When someone draws a hand out of a UV chamber, the inward-opening flap drops onto it and would bite. A roller along the flap's free edge lets the hand slide out. It turns on a fixed 4 mm stainless axle between two ears whose inner faces are 233 apart. From the axle's centre, the flap's edge is 7 away, and with the flap shut a fixed sleeve ends 5.5 in front. The load is the flap's own weight, under 3 N, at a hand's speed. There is no lubrication, hands are often damp, and with the flap shut the roller lies in the light of the chamber's UV-C lamps; plan for 200 a year.

PTFE tube runs dry on stainless steel and takes no harm from damp or UV-C, so sawing it to length is the whole job. Black acetal tube would run dry and cut as easily, but it doesn't last in the lamps' light: UV-C makes acetal chalk and crack, and the black pigment only slows that. PTFE grows more with warmth, and its length makes a step near 20 °C, so it's cut to size at 25 °C. At 50 °C the roller is then 0.7 mm longer, which the 1.5 mm of play at its two ears takes up. A moulded roller would need a tool for a plain cylinder.

The outside diameter is 8 mm. That leaves 1.5 mm to the sleeve in front and 3 mm to the flap's edge, while a radius of 5.5 would touch the sleeve. The 4.4 bore gives 0.4 mm of clearance on the axle, enough for a long tube that isn't perfectly straight to turn freely, and leaves a wall of 1.8 mm. At 231.5 long, the roller has 0.75 mm of play at each ear and covers almost the full width, so a finger finds no bare axle.

The model, in build123d:

```python
"""Shutter roller: PTFE tube, which stands the lamps' UV-C; its length holds at 25 degrees C."""

from build123d import *

LINER = 1
BUSH_FLANGE = 0.75
FLAP_PLAY = 0.75
ROLLER_D = 8
ROLLER_BORE = 4.4
ROLLER_PLAY = 0.75
UV_ROOM_W = 238


def ear_x(room):
    """The outer face of the ears of a flap that fits a room of this width."""
    return room / 2 - FLAP_PLAY - BUSH_FLANGE


def roller_length(room):
    return 2 * (ear_x(room) - LINER - ROLLER_PLAY)


room = UV_ROOM_W

with BuildPart() as tube:
    Cylinder(ROLLER_D / 2, roller_length(room))
    Hole(ROLLER_BORE / 2)

result = tube.part
```
